Below the lid of a benchtop incubator, a console carries the controls and catches drips from the lid. In mm: x from the middle, y back from the cabinet's front, z up from the bench; s runs up the console's face.

- Control plate, 494 × 148: lies on a plane leaning back 15° from (y −44, z 18), centred at s 84. Its 3.5 mm tapping screws: (x 0/±212.5, s 150.5), (±151.5, 16.5).
- Behind the plate, parts fill x −218 to 210, s 30 to 129, 37 deep.
- The opening's jambs: inner faces x ±250.5, from y 1.2 to 30.
- Floor pan: underside z 19.2, from y 4.
- Chamber: front y 12, underside z 177. Lid: lower edge z 178.5, y 0 to 6.
- Drips must run off at the front, not into the cabinet.
- Fingers press the controls with about 5 N, and reach under the console when lifting.
- Yearly need: 400.

Drips and controls meet here, so one sheet forms the drip ledge, the sloping face, a lower lip and two cheeks. It is 1.2 mm steel, laser-cut, bent, and powder-coated with the welded shell.

The ledge lies at z 175, 3.5 mm below the lid's edge. It runs back to y 21, which is 9 mm under the chamber, and leaves a 2 mm gap there for a bead of silicone. It is 500.6 mm wide right to the front, its bend included, so 0.2 mm stays open at each jamb. If it were only as wide as the face, 496.2 mm, ahead of y 1.5, a hole of about 2.4 × 3.4 mm at each front corner would let drips into the cabinet. A slit of 0.5 mm parts the bend from each cheek, so that both can be folded; under the ledge it widens to about 2 mm, open to the side. The silicone runs on along both ends of the ledge to its front edge, and fills these slits too.

The face has a 464 × 116 mm opening for everything behind the plate. Round it the plate rests on a land of 15 mm, or 17 mm at the top, which also holds the five 2.7 mm screw pilots. Drips from the ledge run down onto the plate's top edge, and past a dry joint they could creep behind it to the mains wiring of the controls. So the land gets a thin bead of neutral-cure silicone before the plate is screwed on: along the top, over the three pilots there, and down both sides. The bottom stays open, to drain. Whoever takes the plate off later must first pull the mains plug, as the wiring is within a blade's reach, then cut the bead with a blade, and lay a new bead.

The cheeks lie against the jambs up to y 11.5, a lap of about 10 mm for welding. The lower lip reaches 18 mm under the floor pan. The model leaves the lower edges sharp: those of the lip and the cheeks must be broken by about 0.3 mm before coating, for the fingers that lift there.

The model, in build123d:

```python
"""Console."""

from math import cos, radians, sin, tan
from build123d import *

X = Vector(1, 0, 0)
Z = Vector(0, 0, 1)
PILOT = {3.5: 2.7, 4.2: 3.3}


def grid(xs, ys):
    return [(x, y) for y in ys for x in xs]


def both(v):
    return -v, v


HALF_W = 266.5
BOTTOM_Z = 18
SKIN = 1.2
FLANGE = 16
OPEN_X = HALF_W - FLANGE
LAP = 22
CONSOLE_Y, CONSOLE_TOP, LEDGE_Y, LEAN = -44, 175, 21, 15
PANEL = Plane((0, CONSOLE_Y, BOTTOM_Z), X, (0, -cos(radians(LEAN)), sin(radians(LEAN))))
PLATE_MID = 84
PANEL_SCREWS = grid((-212.5, 0, 212.5), [150.5]) + grid(both(151.5), [16.5])
SILL_Y = 12


def holes(places, d, depth=5):
    with Locations(*places):
        Hole(d / 2, depth)


def beside(points, d):
    """The corners of a run of lines, moved d to its left."""
    points = [Vector(*p) for p in points]
    ways = [(b - a).normalized() for a, b in zip(points, points[1:])]
    return [p + Z.cross(u + v) * d / (1 + u.dot(v)) for p, u, v in zip(points, ways[:1] + ways, ways + ways[-1:])]


def bent(points, t, r=None):
    """The section of a bent sheet that follows points, with its thickness to their left."""
    near, far, r = beside(points, 0), beside(points, t), r or t
    with BuildSketch() as section:
        Polygon(*near, *far[::-1], align=None)
        for a, b, c, twin in zip(near, near[1:], near[2:], far[1:]):
            outer, inner = (b, twin) if (b - a).cross(c - b).Z > 0 else (twin, b)
            fillet(section.vertices().sort_by_distance(inner)[0], r)
            fillet(section.vertices().sort_by_distance(outer)[0], r + t)
    return section.sketch


def flange(sheet, a, b, t, height, ends=(0, 0), mitres=(0, 0), relief=0):
    """Adds a flange on the edge a to b of a sheet that lies on the plane, with the metal left of that edge."""
    a, b = sheet.from_local_coords(a), sheet.from_local_coords(b)
    root, span, leg = Plane(b, a - b, sheet.z_dir), (a - b).length, height - 2 * t
    face = Plane(root.location * Pos(0, 2 * t, 2 * t) * Rot(X=90))
    with BuildPart() as tab:
        with BuildSketch(Plane(root.location * Rot(X=90))), Locations((relief, 0)):
            Rectangle(span - 2 * relief, t, align=Align.MIN)
        revolve(axis=Axis(root.from_local_coords((0, 0, 2 * t)), root.x_dir), revolution_arc=90)
        with BuildSketch(face):
            Polygon((-ends[1], 0), (span + ends[0], 0), (span + ends[0] - mitres[0], leg), (mitres[1] - ends[1], leg), align=None)
        extrude(amount=t)
    add(tab.part)


top_y, half = CONSOLE_Y + (CONSOLE_TOP - BOTTOM_Z) * tan(radians(LEAN)), OPEN_X - 2 * SKIN
low, high, cheek = 4, 160, 54
with BuildPart() as console:
    with BuildSketch(Plane.YZ):
        add(bent([(LEDGE_Y, CONSOLE_TOP), (top_y, CONSOLE_TOP), (CONSOLE_Y, BOTTOM_Z), (LAP, BOTTOM_Z)], SKIN))
    extrude(amount=OPEN_X - 0.2, both=True)  # the ledge and its bend run from jamb to jamb, and on under the chamber's floor
    with Locations(*[PANEL * Pos(x, high + 0.5) for x in both(half + 5)]):  # below them, the ends make room for the cheeks
        Box(10, 200, 200, align=(Align.CENTER, Align.MAX, Align.CENTER), mode=Mode.SUBTRACT)
    inside = Plane(PANEL.origin, -X, -PANEL.z_dir)
    rise = (cheek - 2 * SKIN) * tan(radians(LEAN))
    flange(inside, (half, low), (half, high), SKIN, cheek, mitres=(rise, 0))
    flange(inside, (-half, high), (-half, low), SKIN, cheek, mitres=(0, rise))
    with Locations((0, SILL_Y - 0.5, 100)):
        Box(2 * HALF_W, 100, 144, align=(Align.CENTER, Align.MIN, Align.CENTER), mode=Mode.SUBTRACT)
    with BuildSketch(PANEL):  # the plate is bedded in silicone on the land round this opening, at the top and both sides
        with Locations((0, PLATE_MID - 1)):
            RectangleRounded(464, 116, 5)
    extrude(amount=-SKIN, mode=Mode.SUBTRACT)
    holes([PANEL * Pos(*p) for p in PANEL_SCREWS], PILOT[3.5])

result = console.part
```
